This part closes the lower end of a voice coil actuator (300 a year), joins its magnet tube to its central core, and carries 2.1 mWb of magnetic flux between them, and 2.1 kN when a load drops. Taking the tube's end face as zero, the tube is 76 mm outside and 64 mm in the bore, with magnets from 8 mm up, eight M2.5 threads on a 69 mm circle and a hole for a 3 mm dowel on a 70 mm circle; the 35.5 mm core stands at 3 mm below zero, with a 13.92 mm pilot 5 mm long, four M5 threads and a 3 mm dowel hole on a 24 mm circle. In tube and core alike, the dowel hole lies midway between two threads. A moving coil of 52 mm outside diameter can drop round the core to 2.5 mm below zero and must not trap air, and the user bolts the unit down by four M6 screws on a 52 mm circle, or holds it by the tube's upper rim.

The flux decides the material: mild steel S235, nickel plated. Round the core the floor is 12 mm thick, so 2.1 mWb crosses π × 35.5 × 12 = 1,340 mm² at about 1.6 T, before the holes.

Spigot, well and core socket are turned in one chucking, which keeps core and magnets concentric. The 63.92 mm spigot is 7.5 mm high: it finds the tube before the dowel does, and ends 0.5 mm under the magnets to shut them in. The 56 mm well leaves the coil 2 mm a side and 0.5 mm below. A 4 mm hole in its floor leads to a milled groove in the underside, so air gets out even when the unit stands on a flat plate.

All screw heads are counterbored to keep that underside flat. With the unit bolted down, the 2.1 kN passes through the plate into the mount; with the unit held by the tube's rim, it is 262 N for each M2.5 screw. The M6 threads are 7 mm deep, since their drill points already end about 1 mm under the well.

The model, in FreeCAD:

```python
"""End plate; z = 0 is its underside, and the tube's end face sits at z = 15."""

import math
import FreeCAD as App
import Part
from FreeCAD import Vector

EDGE = 0.3  # edge break
LEAD_IN = 0.5  # chamfer on bores and spigots
ROOT = 0.4  # radius at turned shoulders
PILOT_PLAY = 0.08  # off each spigot; fits and threads are masked for plating
POINT = 140  # drill point angle
PITCH = {2.5: 0.45, 3: 0.5, 4: 0.7, 5: 0.8, 6: 1.0, 10: 1.5}  # ISO metric coarse threads
TAP_RUN = 3  # pitches that a blind hole is drilled past its thread
MOUTH = 0.1  # a tapped hole's countersink, beyond the thread
HOUSING_D = 76
TUBE_L = 155
LINING_D = 64
MAGNET_L = 33
MAGNET_SUNK = 0.5  # under the rim
NORTH_RINGS = 3
SPACER_L = 14.5
SOUTH_FOOT = TUBE_L - MAGNET_SUNK - MAGNET_L
NORTH_TOP = SOUTH_FOOT - SPACER_L
NORTH_FOOT = NORTH_TOP - NORTH_RINGS * MAGNET_L
PLATE_T = 15
END_PLAY = 0.5  # between the spigot and the lowest magnets, which it shuts in
SPIGOT_D, SPIGOT_H = LINING_D - PILOT_PLAY, NORTH_FOOT - END_PLAY  # finds the tube before the dowel does
PLATE_TOP = PLATE_T + SPIGOT_H
WELL_D, WELL_Z = 56, 12  # takes the coil's foot when a load drops
NOTCH_W, NOTCH_H, NOTCH_AT = 6, 4, 255
DRAIN_D, DRAIN_R = 4, 24  # vents the well into the notch
TUBE_SCREWS = 8
TUBE_PCD = 69
TUBE_M = 2.5
CORE_SCREWS = 4
CORE_PCD = 24
CORE_M = 5
FOOT_HOLES, FOOT_PCD, FOOT_M, FOOT_DEPTH = 4, 52, 6, 7  # mounting holes, ISO M6
CORE_SCREWS_AT = NOTCH_AT + 180 / CORE_SCREWS
COUNTERBORE = {2.5: (2.9, 5, 4), 5: (5.5, 10, 5.5)}  # clearance hole, counterbore, its depth
DOWEL_TIGHT, DOWEL_IN = 2.98, 6  # reamed in the plate for a press fit, and its depth
DOWEL_PILOT, DOWEL_PILOT_DEPTH = 2.8, 7.5
TUBE_DOWEL_PCD, TUBE_DOWEL_AT = (HOUSING_D + LINING_D) / 2, 180 / TUBE_SCREWS
CORE_DOWEL_AT = NOTCH_AT - 180
SOCKET_D, SOCKET_DEPTH = 14, 5.5  # in the plate


def polar(radius, angle, z=0):
    return Vector(radius * math.cos(math.radians(angle)), radius * math.sin(math.radians(angle)), z)


def point_length(d):
    return d / 2 / math.tan(math.radians(POINT / 2))


def drill_depth(m, depth):
    return depth + TAP_RUN * PITCH[m]


def drilled(d, depth):
    """A blind hole with its drill point, from z = 0 down."""
    point = point_length(d)
    hole = Part.makeCylinder(d / 2, depth, Vector(0, 0, -depth))
    return hole.fuse(Part.makeCone(0, d / 2, point, Vector(0, 0, -depth - point)))


def tapped(m, depth):
    """A blind tapped hole with its countersink and tap drill, from z = 0 down."""
    hole = drilled(m - PITCH[m], drill_depth(m, depth))
    hole = hole.fuse(Part.makeCylinder(m / 2, depth, Vector(0, 0, -depth)))
    return hole.fuse(Part.makeCone(m / 2, m / 2 + MOUTH, MOUTH, Vector(0, 0, -MOUTH)))


def ring_of(pcd, count, start=0):
    """Places on a bolt circle."""
    return [polar(pcd / 2, start + 360 * k / count) for k in range(count)]


def circles(part, d, *heights):
    """The round edges of that diameter at those heights."""
    return [e for e in part.Edges if isinstance(e.Curve, Part.Circle)
            and abs(2 * e.Curve.Radius - d) < 1e-4 and any(abs(e.Curve.Center.z - z) < 1e-4 for z in heights)]


DOWEL_PLACES = (polar(TUBE_DOWEL_PCD / 2, TUBE_DOWEL_AT, PLATE_T), polar(CORE_PCD / 2, CORE_DOWEL_AT, WELL_Z))

plate = Part.makeCylinder(HOUSING_D / 2, PLATE_T)
plate = plate.fuse(Part.makeCylinder(SPIGOT_D / 2, PLATE_TOP)).removeSplitter()

# The well, and in its floor the core's socket
plate = plate.cut(Part.makeCylinder(WELL_D / 2, PLATE_TOP - WELL_Z, Vector(0, 0, WELL_Z)))
plate = plate.cut(Part.makeCylinder(SOCKET_D / 2, SOCKET_DEPTH, Vector(0, 0, WELL_Z - SOCKET_DEPTH)))
plate = plate.makeFillet(ROOT, circles(plate, SPIGOT_D, PLATE_T) + circles(plate, WELL_D, WELL_Z)
                         + circles(plate, SOCKET_D, WELL_Z - SOCKET_DEPTH))
plate = plate.makeChamfer(LEAD_IN, circles(plate, SPIGOT_D, PLATE_TOP) + circles(plate, SOCKET_D, WELL_Z))
plate = plate.makeChamfer(EDGE, circles(plate, HOUSING_D, 0, PLATE_T) + circles(plate, WELL_D, PLATE_TOP))

# Vent groove, which shows as the notch in the edge
half = NOTCH_W / 2
end = Part.Arc(Vector(DRAIN_R, half, 0), Vector(DRAIN_R - half, 0, 0), Vector(DRAIN_R, -half, 0)).toShape()
sides = Part.makePolygon([Vector(DRAIN_R, -half, 0), Vector(HOUSING_D, -half, 0),
                          Vector(HOUSING_D, half, 0), Vector(DRAIN_R, half, 0)])
groove = Part.Face(Part.Wire([end] + sides.Edges)).extrude(Vector(0, 0, NOTCH_H))
plate = plate.cut(groove.rotated(Vector(0, 0, 0), Vector(0, 0, 1), NOTCH_AT))
plate = plate.cut(Part.makeCylinder(DRAIN_D / 2, PLATE_TOP, polar(DRAIN_R, NOTCH_AT)))

for m, places in ((TUBE_M, ring_of(TUBE_PCD, TUBE_SCREWS)),
                  (CORE_M, ring_of(CORE_PCD, CORE_SCREWS, CORE_SCREWS_AT))):
    hole, bore, depth = COUNTERBORE[m]
    for place in places:
        plate = plate.cut(Part.makeCylinder(hole / 2, PLATE_TOP, place))
        plate = plate.cut(Part.makeCylinder(bore / 2, depth, place))

foot_hole = tapped(FOOT_M, FOOT_DEPTH).rotated(Vector(0, 0, 0), Vector(1, 0, 0), 180)
for place in ring_of(FOOT_PCD, FOOT_HOLES, CORE_SCREWS_AT):
    plate = plate.cut(foot_hole.translated(place))

for place in DOWEL_PLACES:
    plate = plate.cut(drilled(DOWEL_PILOT, DOWEL_PILOT_DEPTH).translated(place))
    plate = plate.cut(Part.makeCylinder(DOWEL_TIGHT / 2, DOWEL_IN, place - Vector(0, 0, DOWEL_IN)))
    plate = plate.cut(Part.makeCone(DOWEL_TIGHT / 2, DOWEL_TIGHT / 2 + EDGE, EDGE, place - Vector(0, 0, EDGE)))

result = plate.removeSplitter()
Part.show(result)
```
